This part holds a steering motor's stator and both hub bearings and ties them to the drum, under 30 N m and 30 W of heat; 20,000 a year. With heights from the motor's underside and angles from the connector, the stator (79.1 mm bore) sits at 25 mm on M4 screws at 90/210/330° and a 5 mm dowel at 270°, circle 91.6 mm, its winding hanging to 20.8 mm and its plugs dropping through at 141°; bearings 72x12 and 72x9 start at 16 and 44 mm, with a 2.5 mm circlip and a spring between. Drum bosses at 20.9 mm take M3 screws at 15/135/195/315° and 3 mm dowels at 75/255°, circle 162 mm; a ring board screws on below at 15.4 mm, hot at 154/209/238°, a sensor board at 45° reads a ring inside the tube, and the foot rests on the cover at 9 mm. The deck must pass six more drum bosses, 8 mm wide on a 165 mm circle every 60° from 30°, and the connector's pad, 22 mm wide and 83 mm out; the connector's leads come in up to 20.3 mm high, under a rotor whose rim is at 24.5 mm.

One A380 die casting does the work of bearing tube, stator mount and board mount, and leads heat well. The tube is 79 mm outside and 72.02 mm inside, a wall of 3.5 mm; the circlip's groove cuts it to 2 mm. Both bearings enter from above and share one turned bore, so they line up. A ledge of 67 mm bore carries the lower one.

Round the tube spreads a deck 2.2 mm thick, which fits between the board and the winding. Posts rise from it to the stator's seat. The stator's dowel, at 45.8 mm radius, bears 655 N; the two at the drum, at 81 mm, bear 185 N each.

A window 13 mm wide passes the winding's plugs, and a slot in the tube's foot lets the sensor board reach its ring. Three raised lands take the board's heat. Notches in the rim clear the drum's bosses and let the deck in one way only.

The part in build123d (millimetres):

```python
"""Stator carrier."""

from collections import namedtuple
from math import cos, radians, sin, tan
from build123d import *

STOCK = 0.4                     # on cast faces that are machined
OUT_DRAFT, IN_DRAFT, BOSS_DRAFT, CORE_DRAFT = 0.7, 1.3, 2, 3
TAP_DRILL = {2.5: 2.05, 3: 2.5, 4: 3.3, 5: 4.2, 6: 5}
LEAD_IN, FOOT_R = 0.5, 0.8
DRUM_D = 180
PAD_X, PAD_W = 83, 22                               # carries the connector's thread
CASE_SCREWS, CASE_PCD, CASE_FIRST = 6, 165, 30
CASE_BOSS_W = 8
SEAT_R = 81
SEAT_Z = 20.9
SEAT_DOWEL_D = 3
SEAT_SCREW_ANGLES, SEAT_DOWEL_ANGLES = (15, 135, 195, 315), (75, 255)
FACER_D = 9.525
DOWEL_PRESS, DOWEL_PLAY = 0.02, 0.1
Bearing = namedtuple("Bearing", "bore z height ring")
LOWER, UPPER = Bearing(50, 16, 12, 3), Bearing(55, 44, 9, 2.3)      # 6910 and 6811
BEARING_D = 72
SEAT_D = 72.02
BORE_GROOVE_D, BORE_GROOVE_W, BORE_CLIP_T = 75, 2.65, 2.5           # DIN 472 72 x 2.5
LOWER_TOP = LOWER.z + LOWER.height
SPRING_Z = LOWER_TOP + BORE_CLIP_T
BORE_GROOVE_Z = SPRING_Z + 0.1 - BORE_GROOVE_W                      # 0.1 of play lets the circlip enter
TUBE_D, TUBE_Z, FOOT_Z = 79, UPPER.z + UPPER.height, 9              # its foot stands on the base, and passes the stator's heat to it
LEDGE_D, LEDGE_H = 67, 2                                            # carries the lower bearing
DECK_D, DECK_Z, DECK_TOP, DECK_RIM_R, DECK_RIM_Z = 171, 17.4, 19.6, 78, 20.5
DECK_PLAY, SEAT_PAD_D, SEAT_HOLE = 0.7, 7, 3.4                      # round the housing's bosses, which guide the deck in
HOOD_X, HOOD_W, HOOD_Z, HOOD_WALL = 69, 20, 23.2, 1.9               # between the connector's leads and the rotor
WINDOW_R, WINDOW_W, WINDOW_ANGLE, WINDOW_ARC = 49, 13, 141, 20      # passes the stator's plugs
TONGUE_SLOT_W = 11
STATOR_SCREWS, STATOR_PCD, STATOR_FIRST, STATOR_BOSS_W, STATOR_BOSS_Z = 3, 91.6, 90, 8, 14.5
STATOR_DOWEL_D = 5
STATOR_DOWEL_IN = 6
STATOR_DOWEL_ANGLE = 270
LAND_X, LAND_L, LAND_W, LAND_R = 68, 16, 18, 4                      # one behind each half bridge
STACK_Z = 25
YOKE_R = 50
BOARD_Z = 15.4
BOARD_BOSS_D = 7
BOARD_TURN = 345                # the boards' angles below count from their underside: angle a lies at 345 - a from the connector
BOARD_SCREWS = [(73.5, 27), (57.5, 76), (67.5, 119), (57, 182), (72, 222), (72.5, 296)]     # radius, angle
BRIDGES = (107, 136, 191)                                           # angles of the half bridges U, V, W
PAD_SET = 0.8
SENSOR_ANGLE = 300
SENSOR_RISE = 2
SENSOR_BOSS_D = 6
SENSOR_SCREW_X, SENSOR_SCREW_SPAN = 47, 17
FROM_FOOT = (Align.CENTER, Align.CENTER, Align.MIN)
FROM_TOP = (Align.CENTER, Align.CENTER, Align.MAX)


def lean(height, angle):
    return height * tan(radians(angle))


def polar(r, angle):
    return r * cos(radians(angle)), r * sin(radians(angle))


def turned_by(point, angle):
    x, y = point
    return x * cos(radians(angle)) - y * sin(radians(angle)), x * sin(radians(angle)) + y * cos(radians(angle))


def outline(corners, plane=Plane.XY):
    """A polygon through corners (u, v) or (u, v, radius)."""
    with BuildSketch(plane) as sketch:
        with BuildLine():
            Polyline(*[c[:2] for c in corners], close=True)
        make_face()
        for u, v, radius in [c for c in corners if len(c) == 3]:
            fillet(sketch.vertices().sort_by_distance((u, v, 0))[0], radius)
    return sketch.sketch


def section(corners):
    """Half a section (r, z) of a round piece."""
    return outline(corners, Plane.XZ)


def tapped_through(m, length):
    """A tapped through hole that runs down from the origin."""
    with BuildPart() as hole:
        revolve(section([(0, 0), (m / 2 + 0.2, 0), (m / 2, -0.2), (m / 2, -length), (0, -length)]), Axis.Z)
    return hole.part


def dowel_hole(d, depth):
    """A reamed blind hole for a pressed dowel, down from the origin."""
    r = (d - DOWEL_PRESS) / 2
    with BuildPart() as hole:
        revolve(section([(0, 0), (r + 0.3, 0), (r, -0.3), (r, -depth - 1), (0, -depth - 1)]), Axis.Z)
    return hole.part


def cored_hole(m, depth):
    """The tapered lead of a tapped hole, down from the origin."""
    mouth = TAP_DRILL[m] / 2 - 0.15
    with BuildPart() as hole:
        revolve(section([(0, 0), (mouth, 0), (mouth - lean(depth, 1.8), -depth), (0, -depth)]), Axis.Z)
    return hole.part


def lug_outline(r, angle, width, z):
    """A round boss at r, tied to the bearing tube."""
    with BuildSketch(Plane.XY.offset(z)) as sketch:
        with Locations(Rot(0, 0, angle)):
            SlotCenterPoint(((r + TUBE_D / 2) / 2 - 2, 0), (r, 0), width)
    return sketch.sketch


def footed(feature, sole, reach):
    """A boss, rib or land on a floor at the height sole, with a fillet at its foot."""
    sole -= 0.02
    with BuildPart() as part:
        with Locations((0, 0, sole)):
            Cylinder(DRUM_D, 1.5, align=FROM_TOP)
        add(feature)
        fillet([e for e in part.edges().filter_by_position(Axis.Z, sole - 0.01, sole + 0.01) if e.length < DRUM_D], FOOT_R)
        Cylinder(reach, 2 * TUBE_Z, mode=Mode.INTERSECT)
    return part.part


def on_board(spots):
    """Places in the boards' frame, as the case has them."""
    return [turned_by((x, -y), BOARD_TURN) for x, y in spots]


BOARD = Rot(0, 0, BOARD_TURN) * Pos(0, 0, BOARD_Z) * Rot(180, 0, 0)
CASE_ANGLES = [CASE_FIRST + k * 360 / CASE_SCREWS for k in range(CASE_SCREWS)]
STATOR_ANGLES = [STATOR_FIRST + k * 360 / STATOR_SCREWS for k in range(STATOR_SCREWS)]
SEAT_SCREW_SPOTS = [polar(SEAT_R, a) for a in SEAT_SCREW_ANGLES]
SEAT_DOWEL_SPOTS = [polar(SEAT_R, a) for a in SEAT_DOWEL_ANGLES]
STATOR_SPOTS = [polar(STATOR_PCD / 2, a) for a in STATOR_ANGLES]
STATOR_DOWEL_SPOT = polar(STATOR_PCD / 2, STATOR_DOWEL_ANGLE)
BOARD_SPOTS = [polar(r, a) for r, a in BOARD_SCREWS]
SENSOR_HOLES = [(SENSOR_SCREW_X, side * SENSOR_SCREW_SPAN / 2) for side in (1, -1)]
SENSOR_SPOTS = [turned_by(p, SENSOR_ANGLE) for p in SENSOR_HOLES]


def at_height(spots, z, flip=False):
    return [Location((x, y, z), (180 * flip, 0, 0)) for x, y in spots]


def wall_boss(r, angle, z, width=CASE_BOSS_W):
    """A round-nosed boss at r, tied to the drum's wall."""
    with BuildSketch(Plane.XY.offset(z)) as sketch:
        with Locations(Rot(0, 0, angle)):
            SlotCenterPoint((r + 4, 0), (r, 0), width)
    return sketch.sketch


LEDGE_LOW = LOWER.z - LEDGE_H
HOOD_END = PAD_X - 1.2


def land_outline(angle, z, inset=0):
    with BuildSketch(Plane.XY.offset(z)) as sketch:
        with Locations(Rot(0, 0, angle) * Pos(LAND_X, 0)):
            RectangleRounded(LAND_L - 2 * inset, LAND_W - 2 * inset, LAND_R - inset)
    return sketch.sketch


def hood_outline(z, inset=0):
    with BuildSketch(Plane.XY.offset(z)) as sketch:
        with Locations((HOOD_X + inset, 0)):
            RectangleRounded(HOOD_W, HOOD_W - 2 * inset, 4 - inset, align=(Align.MIN, Align.CENTER))
    return sketch.sketch


def upper_features():
    with BuildPart() as features:       # the stator's posts, and the hood
        for angle in [*STATOR_ANGLES, STATOR_DOWEL_ANGLE]:
            extrude(lug_outline(STATOR_PCD / 2, angle, STATOR_BOSS_W, STACK_Z + STOCK), DECK_TOP - STACK_Z - STOCK - 1, taper=-BOSS_DRAFT)
        extrude(hood_outline(HOOD_Z), DECK_TOP - HOOD_Z - 1, taper=-CORE_DRAFT)
    return features.solids()


def lower_features():
    """In the boards' frame, where they stand on the deck."""
    root = BOARD_Z - DECK_Z - 1
    with BuildPart() as features:
        for angle in [*STATOR_ANGLES, STATOR_DOWEL_ANGLE]:
            extrude(lug_outline(STATOR_PCD / 2, BOARD_TURN - angle, STATOR_BOSS_W, BOARD_Z - STATOR_BOSS_Z), root - BOARD_Z + STATOR_BOSS_Z, taper=-CORE_DRAFT)
        for spots, d, top in ((BOARD_SPOTS, BOARD_BOSS_D, STOCK), (SENSOR_SPOTS, SENSOR_BOSS_D, SENSOR_RISE + STOCK)):
            with Locations(*at_height(spots, root)):
                Cone(d / 2 + lean(top - root, CORE_DRAFT), d / 2, top - root, align=FROM_FOOT)
        for angle in BRIDGES:
            extrude(land_outline(angle, STOCK - PAD_SET), root + PAD_SET - STOCK, taper=-CORE_DRAFT)
    return features.solids()


def bearing_core():
    bore, top, seat = BEARING_D / 2 - STOCK, TUBE_Z + STOCK, LOWER.z + STOCK
    return section([(0, seat), (bore - lean(top - seat, IN_DRAFT), seat), (bore, top), (0, top)])


def carrier_solid():
    """The cast carrier before it is cored from below."""
    rim, tube, top, foot = DECK_D / 2 + STOCK, TUBE_D / 2 + STOCK, TUBE_Z + STOCK, FOOT_Z - STOCK
    with BuildPart() as carrier:
        revolve(section([(0, foot), (TUBE_D / 2, foot), (TUBE_D / 2 + lean(DECK_Z - foot, BOSS_DRAFT), DECK_Z, FOOT_R), (rim + 0.1, DECK_Z), (rim, DECK_RIM_Z), (DECK_RIM_R, DECK_RIM_Z),
                         (DECK_RIM_R - 1.5, DECK_TOP, 2), (tube + lean(top - DECK_TOP, OUT_DRAFT), DECK_TOP, 1.5), (tube, top), (0, top)]), Axis.Z)
        for feature in upper_features():
            add(footed(feature, DECK_TOP, rim - 1))
        for feature in lower_features():
            add(BOARD * footed(feature, BOARD_Z - DECK_Z, rim - 1))
        with Locations(*at_height(SEAT_SCREW_SPOTS + SEAT_DOWEL_SPOTS, DECK_TOP)):
            Cone(SEAT_PAD_D / 2 + 0.1, SEAT_PAD_D / 2, SEAT_Z + STOCK - DECK_TOP, align=FROM_FOOT)
        revolve(bearing_core(), Axis.Z, mode=Mode.SUBTRACT)
        with Locations(*at_height(STATOR_SPOTS, STACK_Z + STOCK)):
            add(cored_hole(4, 7), mode=Mode.SUBTRACT)
        # notches for the housing's bosses and pad: the deck goes in one way only
        for angle in CASE_ANGLES:
            extrude(wall_boss(CASE_PCD / 2, angle, DECK_Z, CASE_BOSS_W + 2 * DECK_PLAY + 0.4), HOOD_Z - DECK_Z, taper=-CORE_DRAFT, mode=Mode.SUBTRACT)
            with BuildSketch(Plane.XY.offset(DECK_Z)):
                with Locations(Rot(0, 0, angle) * Pos(CASE_PCD / 2 + 1, 0)):
                    RectangleRounded(8, CASE_BOSS_W + 5, 1.5, align=(Align.MIN, Align.CENTER))
            extrude(amount=HOOD_Z - DECK_Z, taper=-CORE_DRAFT, mode=Mode.SUBTRACT)
        with BuildSketch(Plane.XY.offset(DECK_Z)):
            with Locations((HOOD_END, 0)):
                RectangleRounded(PAD_W, PAD_W + 5, 1.5, align=(Align.MIN, Align.CENTER))
        extrude(amount=HOOD_Z - DECK_Z + 1, taper=-CORE_DRAFT, mode=Mode.SUBTRACT)
    return carrier.part


def carrier_casting():
    bore, ledge, foot, slot = BEARING_D / 2 - STOCK, LEDGE_D / 2 - STOCK, FOOT_Z - STOCK, TONGUE_SLOT_W / 2
    with BuildPart() as casting:
        add(carrier_solid())
        revolve(section([(0, foot), (bore, foot), (bore - lean(LEDGE_LOW - foot, CORE_DRAFT), LEDGE_LOW, 0.8), (ledge, LEDGE_LOW), (ledge - 0.3, LOWER.z + STOCK), (0, LOWER.z + STOCK)]), Axis.Z, mode=Mode.SUBTRACT)
        # slot for the sensor's tongue, hollow of the hood, and window with a flared mouth
        tongue = [(-slot - 0.3, foot), (slot + 0.3, foot), (slot, LEDGE_LOW, 0.8), (-slot, LEDGE_LOW, 0.8)]
        extrude(outline(tongue, Plane.YZ.rotated((0, 0, BOARD_TURN - SENSOR_ANGLE)).offset(BEARING_D / 2)), 5, both=True, mode=Mode.SUBTRACT)
        extrude(hood_outline(HOOD_Z - HOOD_WALL, HOOD_WALL), DECK_Z - HOOD_Z + HOOD_WALL, taper=-CORE_DRAFT, mode=Mode.SUBTRACT)
        with BuildSketch(Plane.XY.offset(DECK_TOP)):
            with BuildLine():
                middle = CenterArc((0, 0), WINDOW_R, WINDOW_ANGLE - WINDOW_ARC / 2, WINDOW_ARC)
            SlotArc(middle, WINDOW_W)
        extrude(amount=DECK_Z - DECK_TOP, taper=-15, mode=Mode.SUBTRACT)
    return casting.part


rim, tube, bore, clip = DECK_D / 2, TUBE_D / 2, SEAT_D / 2, BORE_GROOVE_Z + BORE_GROOVE_W
with BuildPart() as carrier:
    add(carrier_casting())
    # foot and rim
    revolve(section([(0, FOOT_Z - 1), (rim + 2, FOOT_Z - 1), (rim + 2, HOOD_Z), (rim, HOOD_Z), (rim, FOOT_Z), (0, FOOT_Z)]), Axis.Z, mode=Mode.SUBTRACT)
    # stator seat, and the bearings' bore, 72 H7, with the circlip's groove
    revolve(section([(tube, STACK_Z), (YOKE_R + 1, STACK_Z), (YOKE_R + 1, TUBE_Z + 1), (0, TUBE_Z + 1), (0, FOOT_Z), (LEDGE_D / 2, FOOT_Z), (LEDGE_D / 2, LOWER.z), (bore, LOWER.z),
                     (bore, BORE_GROOVE_Z), (BORE_GROOVE_D / 2, BORE_GROOVE_Z), (BORE_GROOVE_D / 2, clip), (bore, clip), (bore, TUBE_Z - LEAD_IN), (bore + LEAD_IN, TUBE_Z),
                     (tube - LEAD_IN, TUBE_Z), (tube, TUBE_Z - LEAD_IN)]), Axis.Z, mode=Mode.SUBTRACT)
    with Locations(*at_height(STATOR_SPOTS, STACK_Z)):
        add(tapped_through(4, STACK_Z - STATOR_BOSS_Z), mode=Mode.SUBTRACT)
    with Locations((*STATOR_DOWEL_SPOT, STACK_Z)):
        add(dowel_hole(STATOR_DOWEL_D, STATOR_DOWEL_IN), mode=Mode.SUBTRACT)
    # pads that lie on the housing's bosses
    for spots, d in ((SEAT_SCREW_SPOTS, SEAT_HOLE), (SEAT_DOWEL_SPOTS, SEAT_DOWEL_D + DOWEL_PLAY)):
        with Locations(*at_height(spots, SEAT_Z)):
            Cylinder(FACER_D / 2, 1, align=FROM_FOOT, mode=Mode.SUBTRACT)
            CounterSinkHole(d / 2, d / 2 + 0.4, SEAT_Z - DECK_Z, 90)
    # faces and threads for the boards
    for angle in BRIDGES:
        extrude(BOARD * land_outline(angle, -PAD_SET, -0.5), 1, mode=Mode.SUBTRACT)
    for spots, d, z, m in ((BOARD_SPOTS, BOARD_BOSS_D, BOARD_Z, 3), (SENSOR_SPOTS, SENSOR_BOSS_D, BOARD_Z - SENSOR_RISE, 2.5)):
        with Locations(*at_height(on_board(spots), z, flip=True)):
            Cylinder(d / 2 + 0.5, 1, align=FROM_FOOT, mode=Mode.SUBTRACT)
            add(tapped_through(m, DECK_TOP - z), mode=Mode.SUBTRACT)

result = carrier.part
```
